- Takes coolant from a swivelling ball to the cutter of a live tool holder.
- Datum: the ball's centre, 46.6 mm off the spindle axis; + towards the cutter.
- Ball: 6.1 mm socket with its floor at -1.5, 4 mm bore behind; permanent joint.
- A spindle flange, 76 across, turns between +12 and +16.5. The collet nut, 50 across, ends at +39.5.
- Nothing may stand further out than +53.5.
- The jet has to reach cutter tips from 50 to 150 mm beyond the nut, and the setter has only hand tools.
- 8 litres a minute at 10 bar.
- 1,000 a year, as cheap as possible.

Stock brass tube, 6 x 1, matches the ball's 4 mm bore and only needs sawing and tumbling. Ten bar stresses its wall by just 2 MPa.

It is 45 long and ends 43.5 mm from the ball's centre, 4 mm past the nut when straight and well inside the limit.

The flange decides the aim. Tilted 12 degrees inward, the tube clears it by 2 mm, and the jet then crosses the spindle axis some 180 mm beyond the nut. That is too far for short cutters, so the tube is annealed C260, soft enough to bend by hand. With its last third bent 25 degrees more, the jet meets the axis about 42 mm beyond the nut. Smaller bends cover the tips between.

CAD program (CadQuery, mm):

```python
"""Nozzle tube."""

import cadquery as cq

TUBE_D = 6
TUBE_L = 43.5
TUBE_BORE = 4
TUBE_START = -1.5

result = (
    cq.Workplane("XY", origin=(0, 0, TUBE_START))
    .circle(TUBE_D / 2)
    .circle(TUBE_BORE / 2)
    .extrude(TUBE_L - TUBE_START)
)
```
